This housing holds the reducer and shoulder of a cleanroom pod-handling arm in line on their bracket. Datum: the joint axis, with the reducer's face at 0.

- Reducer at 0: Ø47.97 spigot 22.5 mm long, then a Ø41 nose to 31.5; ten M3 screws on Ø54, at 30° steps from straight above the axis, with none at the near and far sides.
- Shoulder sleeve at 62: Ø39.97 spigot; four M5 at ±23 × ±23, driven from the reducer's side; Ø4 dowel 27 above the axis.
- Between them: a Ø32 coupling from 32.7 to 57.7, with a flag sweeping 20.5 mm radius. Its clamp screws must be reachable.
- Bracket pad 38 below the axis: M5 screws from below at 12 and 50 along, 13 to the far side and 37 to the near side; a Ø4 dowel at 31 along, 46 to the near side; a lip 4 × 3.5 mm at 0.
- Home sensor: two M3 at 35 and 42 along, 11.3 above the axis, on a face 24 to the near side.
- Clip for the motor's leads, which pass level with the axis: one M4 at 17.5 along, 13 below the axis, in the far side.

Loads: 50 N m tilting, 33 N m about the axis. 150 a year.

The two registers must share one axis, so I mill the housing from a single 6061-T6 block and anodise it. The reducer's bore is Ø48 and the sleeve's Ø40, so both can be bored from the reducer's end in line.

The reducer end is 22.5 mm thick, which supports the whole spigot and takes M3 threads 11 mm deep. The sleeve end is a 6.5 mm flange. Between them a 33 mm window opens upwards for the coupling's screws and to the near side for the home sensor. Its floor lies 22 mm below the axis, 1.5 mm clear of the flag. A 3 mm bar across the near side carries the home sensor.

Two Ø10.5 holes through the reducer end let a driver reach the lower sleeve screws. The body is 64 mm wide, but the base spreads to 88 mm because the near pad screws lie outside the body. All four pad holes stop 11.6 mm deep, which leaves about 1.5 mm between one on the far side and a reducer screw's hole.

The model, in build123d:

```python
"""Drive housing."""

import math
from build123d import *

LEAD, SMALL_LEAD = 0.5, 0.3  # lead-in on bores, spigots and shaft ends
SLIP = 0.02
PITCH = {2: 0.4, 2.5: 0.45, 3: 0.5, 4: 0.7, 5: 0.8, 6: 1}
CLEAR = {2: 2.4, 2.5: 2.9, 3: 3.4, 4: 4.5, 5: 5.5, 6: 6.6, 8: 9}
DOWEL = 4
DOWEL_DEPTH = 8
REAM_STOCK = 0.2
THREAD_DEPTH = {"pad": 10, "reducer": 11, "motor": 7.5, "side plate": 5, "pulley": 11, "stop plate": 8, "hub": 11, "cover 1": 9.5, "cover 2": 8, "elbow": 8.5,
                "shaft end": 9.5, "retainer": 7, "web": 6, "carrier": 9.5, "pin": 7.5, "clip": 6, "cup": 4.2, "bell": 5}  # of blind holes


def ring(pcd, count, start=0):
    """Places on a bolt circle."""
    turns = [math.radians(start + 360 * k / count) for k in range(count)]
    return [(pcd / 2 * math.cos(a), pcd / 2 * math.sin(a)) for a in turns]


def both(*places):
    """Each place and its mirror image across x."""
    return [(x, side * y) for x, y in places for side in (1, -1)]


AXIS_Z = 300  # foot face to shoulder axis
HOUSING_L = 62
BEAM_Y = -12
FOOT_T = 12
BEAM_H = 243.5
PAD_Z = FOOT_T + BEAM_H
PAD_W = 88
PAD_T = 6.5
LIP_W = 4
LIP_ROOM = 3.8
PAD_BOLTS = both((HOUSING_L / 2 - 19, 25), (HOUSING_L / 2 + 19, 25))
PAD_THREAD_SPARE = 2  # in pitches: the housing's holes for these screws end short of the reducer's
PAD_DOWEL = (HOUSING_L / 2, -34)
HOUSING_W, HOUSING_TOP = 64, 34.5
HOUSING_BOTTOM = AXIS_Z - PAD_Z - PAD_T
LEDGE_TOP = -13  # the base spreads over the pad on the near side
BLOCK_L, BLOCK_CHAMFER, FLANGE_T = 22.5, 24, 6.5
WINDOW_L = HOUSING_L - BLOCK_L - FLANGE_T
WALL_TOP, SILL, SILL_R = 16, -4.5, 5
BAR_Y, BAR_T, BAR_BOTTOM = -24, 3, 7  # the bar that carries the home sensor
WELL_FAR, WELL_FLOOR, WELL_R = 27, -22, 6  # the coupling's well
ACCESS_D = 10.5  # driver's way to the lower sleeve screws
HOME_X, HOME_Z, HOME_PITCH = 38.5, 11.3, 7
SPLINE_PILOT = 48
SPLINE_HOLES = ring(54, 12)
SPLINE_BOLTS = [p for p in SPLINE_HOLES if abs(p[0]) > 1]  # the places at the near and far sides stay empty
SLEEVE_PILOT = 40
SLEEVE_BOLTS = both((23, 23), (-23, 23))
SLEEVE_DOWEL = (-27, 0)
P_CLIP_NYLON_HX = 13.0  # from the cable's axis to the screw
CLIP_BOLT = (17.5, -P_CLIP_NYLON_HX)
DOWN = (Align.CENTER, Align.CENTER, Align.MAX)


def under(z, places=((0, 0),)):
    """Places on a face that looks along -z."""
    return Locations(*[Location((x, y, z), (180, 0, 0)) for x, y in places])


def hole(d, depth, lead=0):
    Cylinder(d / 2, depth, align=DOWN, mode=Mode.SUBTRACT)
    if lead:
        Cone(d / 2, d / 2 + lead, lead, align=DOWN, mode=Mode.SUBTRACT)


def tapped(m, depth, spare=3):
    """A blind thread, drilled some pitches deeper."""
    hole(m, depth)
    hole(m - PITCH[m], depth + spare * PITCH[m])


def dowel_hole(depth, d=DOWEL, blind=False):
    """A reamed hole that slips over a pin."""
    hole(d + SLIP, depth, SMALL_LEAD)
    if blind:
        hole(d - REAM_STOCK, depth + 1)


def block(x0, x1, y0, y1, z0, z1, mode=Mode.ADD):
    with Locations((x0, y0, z0)):
        Box(x1 - x0, y1 - y0, z1 - z0, align=Align.MIN, mode=mode)


def outline(points, plane=Plane.XY):
    """A face through corners (x, y) or (x, y, radius)."""
    with BuildSketch() as shape:
        with BuildLine():
            Polyline(*[p[:2] for p in points], close=True)
        make_face()
        for x, y, r in [p for p in points if len(p) == 3]:
            fillet(shape.vertices().sort_by_distance((x, y, 0))[0], r)
    face = shape.face()
    return plane * (face if face.normal_at().Z > 0 else -face)


def on_face(x, way, places):
    """Places of the arm's bolt patterns on an end face of the housing."""
    return Locations(*[Location((x, v, -u), (0, 90 * way, 0)) for u, v in places])


HOME_BOLTS = [(HOME_X + side * HOME_PITCH / 2, HOME_Z) for side in (-1, 1)]


def side_window(height):
    """An opening from the sill up, in the plane of the sensor bar."""
    with BuildSketch(Plane.XZ.offset(-BAR_Y)) as window:
        with Locations((BLOCK_L + WINDOW_L / 2, (SILL + height) / 2)):
            RectangleRounded(WINDOW_L, height - SILL, SILL_R)
    return window.sketch


def coupling_well():
    with BuildSketch(Plane.XY.offset(WELL_FLOOR)) as well:
        with Locations((BLOCK_L + WINDOW_L / 2, (WELL_FAR + BAR_Y + BAR_T) / 2)):
            RectangleRounded(WINDOW_L, WELL_FAR - BAR_Y - BAR_T, WELL_R)
    return well.sketch


half, near, window_end = HOUSING_W / 2, BEAM_Y - PAD_W / 2, BLOCK_L + WINDOW_L
with BuildPart() as housing:
    extrude(outline([(near, -HOUSING_BOTTOM), (half, -HOUSING_BOTTOM), (half, HOUSING_TOP), (-half, HOUSING_TOP), (-half, LEDGE_TOP), (near, LEDGE_TOP)], Plane.YZ), HOUSING_L)
    for side in (1, -1):
        corner = [(side * half, HOUSING_TOP), (side * (half - BLOCK_CHAMFER), HOUSING_TOP), (side * half, HOUSING_TOP - BLOCK_CHAMFER)]
        extrude(outline(corner, Plane.YZ), BLOCK_L, mode=Mode.SUBTRACT)
    block(0, LIP_W, near, half, -HOUSING_BOTTOM, LIP_ROOM - HOUSING_BOTTOM, Mode.SUBTRACT)
    # window, sensor bar and the coupling's well
    block(BLOCK_L, window_end, -half, half, WALL_TOP, HOUSING_TOP, Mode.SUBTRACT)
    extrude(side_window(WALL_TOP + SILL_R), half + BAR_Y, mode=Mode.SUBTRACT)
    extrude(side_window(BAR_BOTTOM), -BAR_T - WELL_R, mode=Mode.SUBTRACT)
    extrude(coupling_well(), WALL_TOP - WELL_FLOOR, mode=Mode.SUBTRACT)
    with Locations(*[Location((x, BAR_Y, z), (90, 0, 0)) for x, z in HOME_BOLTS]):
        hole(3, BAR_T)
    # reducer's register
    with on_face(0, -1, [(0, 0)]):
        hole(SPLINE_PILOT, BLOCK_L + WELL_R, LEAD)
    with on_face(0, -1, SPLINE_BOLTS):
        tapped(3, THREAD_DEPTH["reducer"])
    with on_face(0, -1, [p for p in SLEEVE_BOLTS if p[0] > 0]):
        hole(ACCESS_D, window_end)
    # sleeve's register
    with on_face(HOUSING_L, 1, [(0, 0)]):
        hole(SLEEVE_PILOT, FLANGE_T + WELL_R, LEAD)
    with on_face(HOUSING_L, 1, SLEEVE_BOLTS):
        hole(CLEAR[5], FLANGE_T)
    with on_face(HOUSING_L, 1, [SLEEVE_DOWEL]):
        dowel_hole(FLANGE_T)
    with under(-HOUSING_BOTTOM, [(x, y + BEAM_Y) for x, y in PAD_BOLTS]):
        tapped(5, THREAD_DEPTH["pad"], PAD_THREAD_SPARE)
    with under(-HOUSING_BOTTOM, [(PAD_DOWEL[0], PAD_DOWEL[1] + BEAM_Y)]):
        dowel_hole(DOWEL_DEPTH, blind=True)
    with Locations(Location((CLIP_BOLT[0], half, CLIP_BOLT[1]), (-90, 0, 0))):
        tapped(4, THREAD_DEPTH["clip"])

result = housing.part
```
